The left flank of a floor-cleaning robot has an opening between its outer covers, and this panel closes it against splashes and knocks; 3,000 are needed a year. With x to the left, y rearward and z up from the floor under the robot's middle, the front cover's edge runs from y -85, z 164 to y -37, z 563 and y 52, z 599, the rear cover's from y 79, z 157 through y 92, z 305 and y 128, z 520 to y 222, z 629, and the lower cover has a ledge at z 132. These covers are 3 mm thick on the body's given curved surface, a sensor slot from z 132 to 163 ends at y -149 and must be closed there, the handle's lower edge rises from y 53, z 599 through y 109, z 617 to y 172, z 630, a black band starts at z 629.7, and the frame offers M4 nuts in a face at x 195, at y -85 and 132, z 384.

The panel has to fill a curved opening without visible screws, so it tucks under its neighbours. I mould it in PC-ABS, 3 mm thick, with its outer face 3.4 mm inside the body surface; that leaves 0.4 mm under the 3 mm covers. Front and rear edges reach at least 15 mm behind the covers over most of their length, which hides the edge and sheds water outside.

Near z 384 both edges widen to reach the frame's nuts. There two drafted cups sink to x 195, each with a 3 mm floor and a 4.5 mm hole, and the covers hide the screw heads. A tongue at the lower front runs to y -152 and closes the slot's end. The bottom edge stands on the ledge at z 132, and the top stops 0.4 mm under the band. The mould opens sideways, along the cups.

CAD program (FreeCAD, mm):

```python
"""Left panel."""

import math
import FreeCAD as App
import Part
from FreeCAD import Vector

SKIN_ROWS = [(0, 235, -266, 263), (400, 220, -243, 258), (800, 185, -206, 243)]  # z, half width, front y, rear y
WIDEST_Y, FRONT_FULL, REAR_FULL = 60, 0.79, 0.67  # fullness of the plan's quarters: 0.55 is an ellipse
WALL = 3
DRAFT = 1
UNDER = WALL + 0.4  # the panel tucks under the covers
SLOT_FLOOR = 132
SLOT_ROOF = 163
SLOT_BACK = -149
THIN = 1.9
THICK = 4.76
PAN_Z = 110
PAN_TOP = PAN_Z + THICK
POST_L = 513
SHELF_HALF = 195
SHELF_BOLT_Z = 384
RING_Z = PAN_TOP + POST_L
RING_TOP = RING_Z + THIN
PANEL_FIX_Y, PANEL_TOP = (-85, 132), RING_TOP - 0.4
X = Vector(1, 0, 0)
CLEAR = {3: 3.4, 4: 4.5, 5: 5.5, 6: 6.6, 8: 9}  # ISO 273, medium


def rod(at, way, d, length, draft=0):
    """A cylinder from a point; with draft it widens along its way."""
    if draft:
        return Part.makeCone(d / 2, d / 2 + length * math.tan(math.radians(draft)), length, at, way)
    return Part.makeCylinder(d / 2, length, at, way)


def outline(corners, x):
    """A face at x through corners (y, z) or (y, z, radius)."""
    points = [Vector(x, c[0], c[1]) for c in corners]
    bends = []  # start, middle and end of each corner's arc
    for i, corner in enumerate(corners):
        p = points[i]
        if len(corner) == 2:
            bends.append((p, p, p))
            continue
        radius = corner[2]
        back = (points[i - 1] - p).normalize()
        ahead = (points[(i + 1) % len(points)] - p).normalize()
        half = back.getAngle(ahead) / 2
        reach = radius / math.tan(half)
        middle = p + (back + ahead).normalize() * (radius / math.sin(half) - radius)
        bends.append((p + back * reach, middle, p + ahead * reach))
    edges = []
    for i, (start, middle, end) in enumerate(bends):
        edges.append(Part.LineSegment(bends[i - 1][2], start).toShape())
        if len(corners[i]) > 2:
            edges.append(Part.Arc(start, middle, end).toShape())
    return Part.Face(Part.Wire(edges))


def along_x(corners, x0, x1):
    """A side view (y, z) drawn out across the robot."""
    return outline(corners, x0).extrude(X * (x1 - x0))


def skin_sizes(z, inset=0):
    """Half width, front and rear of the body at a height, on parabolas through the rows."""
    weights = [math.prod((z - b[0]) / (a[0] - b[0]) for b in SKIN_ROWS if b is not a) for a in SKIN_ROWS]
    half, front, rear = (sum(w * row[i] for w, row in zip(weights, SKIN_ROWS)) for i in (1, 2, 3))
    return half - inset, front + inset, rear - inset


def quarter(half, end, full, t):
    """A point of the plan, from the widest line (t = 0) to the centre line (t = 1)."""
    u = 1 - t
    return half * (u ** 3 + 3 * u * u * t + 3 * u * t * t * full), WIDEST_Y + (end - WIDEST_Y) * (3 * u * u * t * full + 3 * u * t * t + t ** 3)


def plan(z, half, front, rear):
    """The outline at a height. It starts at the rear."""
    left = [quarter(half, rear, REAR_FULL, 1 - i / 4) for i in range(4)] + [quarter(half, front, FRONT_FULL, i / 6) for i in range(7)]
    points = [Vector(x, y, z) for x, y in left + [(-x, y) for x, y in left[-2:0:-1]]]
    curve = Part.BSplineCurve()
    curve.interpolate(Points=points, PeriodicFlag=True, Parameters=[float(i) for i in range(len(points) + 1)])
    return Part.Wire([curve.toShape()])


def skin(inset=0):
    """The body's envelope, or what lies that far inside it."""
    return Part.makeLoft([plan(z, *skin_sizes(z, inset)) for z in (-20 - inset, 400, 820 + inset)], True)


PANEL_SEATS = [Vector(SHELF_HALF, y, SHELF_BOLT_Z) for y in PANEL_FIX_Y]
PANEL_EDGE = [(SLOT_BACK - 3, SLOT_FLOOR), (100, SLOT_FLOOR), (108, 290, 100), (148, 365, 20), (150, 520, 100), (232, 612), (232, PANEL_TOP),
              (-58, PANEL_TOP, 15), (-70, 440, 50), (-101, 402, 15), (-104, 200, 10), (SLOT_BACK + 5, 178, 4), (SLOT_BACK + 5, SLOT_ROOF - 2), (SLOT_BACK - 3, SLOT_ROOF - 2)]

panel = skin(UNDER).common(along_x(PANEL_EDGE, 20, 300))
panel = panel.cut(skin(UNDER + WALL).cut([rod(p, X, 14.5, 30, DRAFT) for p in PANEL_SEATS]))
panel = panel.cut([rod(p + X * WALL, X, 9.5, 30, DRAFT) for p in PANEL_SEATS])  # screw cups under the covers
panel = panel.cut([rod(p - X, X, CLEAR[4], 6) for p in PANEL_SEATS])

result = panel.removeSplitter()
Part.show(result)
```
